A bolt clamps a glass-filled polyamide connector body, and its head is too small to bear on the plastic directly. This part goes between them.

What it meets, measured from the bolt axis:
- Bolt head with a flat underside 15.6 mm across, and an 8.5 mm square neck with 1 mm corners below it.
- Body face with an 8.7 mm square hole and two hollows, each about 4.9 × 10.1 mm, centred 8.4 mm to either side. Around them 27 × 27 mm is available, and the body can be shaped to hold the part's outline.

What it must do:
- Pass on 10.6 kN with no more than 40 MPa average pressure on the plastic.
- Keep the bolt from turning while its nut is tightened to 17 N m.
- Last outdoors, in rain, without care.

Quantity: 300,000 a year.

The pressure limit asks for at least 10,600 / 40 = 265 mm² of real contact. A 22 × 21 mm rectangle, less the square hole and the two hollows, leaves about 283 mm², or 37 MPa.

Thickness follows from the overhang. The plate reaches 2.7 mm beyond the head's flat at the middle of its longer sides; at the middle of the shorter ones it lies over the hollows and carries next to nothing. At 3 mm thick the load can spread to the longer edges within 45 degrees, so the rim does useful work there. The corners reach 7 mm beyond the flat, so they press less than the average, and the plastic near the head takes more.

A 9 mm square hole takes the neck with 0.5 mm of play and stops the bolt turning. The straight outline does the same in the body. Both have 1 mm corners, which spare the punch and the plastic.

At least 6 mm of steel remains beside the hole, twice the thickness, so hole and outline can be stamped in one stroke. S355 is hot-dip galvanised afterwards for life outdoors.

CAD program (CadQuery, mm):

```python
"""Support plate."""

import cadquery as cq

SQUARE_HOLE = 9
PLATE, PLATE_T, PLATE_R = (22, 21), 3, 1

hole = (
    cq.Workplane("XY")
    .rect(SQUARE_HOLE, SQUARE_HOLE)
    .extrude(PLATE_T)
    .edges("|Z")
    .fillet(PLATE_R)
)

result = (
    cq.Workplane("XY")
    .rect(*PLATE)
    .extrude(PLATE_T)
    .edges("|Z")
    .fillet(PLATE_R)
    .cut(hole)
)
```
